This link joins the elbow of a small robot arm to its wrist, 80 mm away, and turns freely on an M3 screw at each end; a second forearm takes the bending, so this one carries only about 1 N along its length. At the elbow it lies in a gap of 3.4 mm between a lever and a spacer. A levelling rod 8 mm wide runs parallel to it in the same layer, from about 19 mm past the elbow onward, and the two centre lines come as near as 8.7 mm when the arm is raised. Yearly need: 2,000.

Only push and pull act here, so a plain bar with two holes is enough. Cut by laser from 3 mm cast acrylic, it leaves 0.4 mm of side play in the 3.4 mm gap.

Both holes are 3.2 mm, so the link runs on the M3 screws and the neighbours hold the threads.

The levelling rod limits the width. I taper the bar from 9 mm at the elbow to 8 mm at the wrist. Where the rod begins, the half widths are 4.4 and 4 mm, which leaves about 0.3 mm between them at the closest approach. Play in the pivots can use that up, so a light rub is possible there.

Strength does not decide anything. As a pinned strut, 8 x 3 mm acrylic with a modulus of 3,000 MPa buckles at about 83 N, against a load of 1 N. The wall beside the wrist hole is 2.4 mm.

CAD program (OpenSCAD, mm):

```openscad
// Right forearm.

$fn = 96;

T = 3.0;  // cast acrylic sheet, bought between 2.9 and 3.1
RUN_D = 3.2;  // an M3 screw passes or runs here
LINK = 80.0;
ROD_W = 8.0;
FOREARM_ROOT_W = 9.0;
eps = 0.01;

// A link along x with round ends, which may taper.
module bar(start, end, start_w, end_w) {
    hull() {
        translate([start, 0]) circle(d = start_w);
        translate([end, 0]) circle(d = end_w);
    }
}

module holes(diameter, places) {
    for (place = places)
        translate([place[0], place[1], -eps])
            cylinder(d = diameter, h = T + 2 * eps);
}

difference() {
    linear_extrude(height = T)
        bar(0, LINK, FOREARM_ROOT_W, ROD_W);
    holes(RUN_D, [[0, 0], [LINK, 0]]);
}
```
